Three loose razor blades of a robotic mower hang under this disc, which turns at 3,500 rpm. Above it is a hub with a 36 mm face, a 14 mm pilot 3 mm long and three M4 threads on a 27 mm circle; the spindle's M4 screw and washer sit below the pilot. The blades are 35 x 18 x 0.6 mm, with a hole 9 mm from one end; they swing on shouldered M4 screws that bear 7 mm below the hub's face, must reach a 90 mm radius and fold fully back when they hit a stone, and pull with about 25 N each. It works in wet grass, and 30,000 a year are needed.

Reach fixes the pivots: 90 − 26 = 64 mm from the axis. The disc needs only to cover them, so it is 73 mm in radius, and 17 mm of each blade stands out.

PA6-GF30 is strong enough by far: at 27 m/s its rim sees about 1 MPa. It is also light, so there is less to brake.

The wall is 3 mm, with a short rim and six low ribs. The centre is raised by 4 mm, so that the heads of the disc's screws sit above the lower face, and it is as thick as the pilot is long. The flat ring starts 29 mm from the axis. A blade folded inward reaches to about 38 mm, so it swings freely.

Threads in plastic would wear with every blade change. Brass inserts are melted in from the top, with their flanges on the bosses, so a screw pulls them tighter instead of out.

On its own, each boss would stop 0.2 mm short of the rim. That would leave a slot on each side of the rib that narrows to 0.3 mm, and steel so thin would soon break in the mould. So each boss is joined to the rim over a width of 8 mm, up to the rim's top, and the steel beside the joint is at least 1.5 mm thick.

CAD program (CadQuery, mm):

```python
"""Disc. Heights count up from the blades' lower side; the hub's face lies at z = 8."""

import cadquery as cq

DRAFT, RIB_DRAFT = 1.0, 0.6  # degrees
CUT_R = 90
BLADE = (35, 18, 0.6)
BLADES = 3
BLADE_HOLE_AT = 9
PIVOT_R = CUT_R - BLADE[0] + BLADE_HOLE_AT
DISC_R, DISC_Z, DISC_CENTRE_Z, DISC_WALL = 73, 1, 5, 3
HUB_PILOT = 14
HUB_PCD = 27
INSERT = (5.6, 8)


def level(z):
    return cq.Workplane("XY", origin=(0, 0, z))


w, z, centre = DISC_WALL, DISC_Z, DISC_CENTRE_Z
disc = (
    cq.Workplane("XZ")
    .polyline([
        (HUB_PILOT / 2 + 0.1, centre),
        (21, centre),
        (29, z),
        (DISC_R, z),
        (DISC_R - 0.1, z + 6),
        (DISC_R - 2.3, z + 6),
        (DISC_R - 2.5, z + w),
        (29.7, z + w),
        (21.7, centre + w),
        (HUB_PILOT / 2 + 0.1, centre + w),
    ])
    .close()
    .revolve(360, (0, 0, 0), (0, 1, 0))
)

ribs = level(z + w).polarArray(47.5, 0, 360, 2 * BLADES).rect(48, 2.2).extrude(5.8 - w, taper=DRAFT)
bosses = level(z + 1).polarArray(PIVOT_R, 0, 360, BLADES).circle(12.6 / 2).extrude(INSERT[1] - 1, taper=RIB_DRAFT)
# the block joins boss and rim, so that no thin steel stands between them
blocks = level(z + w).polarArray(PIVOT_R + 5.5, 0, 360, BLADES).rect(4, 8).extrude(6 - w, taper=DRAFT)
disc = disc.union(ribs).union(bosses).union(blocks)

disc = (
    disc.copyWorkplane(level(z + INSERT[1]))
    .polarArray(PIVOT_R, 0, 360, BLADES)
    .cskHole(INSERT[0], INSERT[0] + 2 * 0.4, 60)
)
disc = (
    disc.copyWorkplane(level(centre + w))
    .polarArray(HUB_PCD / 2, 60, 360, BLADES)
    .hole(4.5)
)

result = disc
```
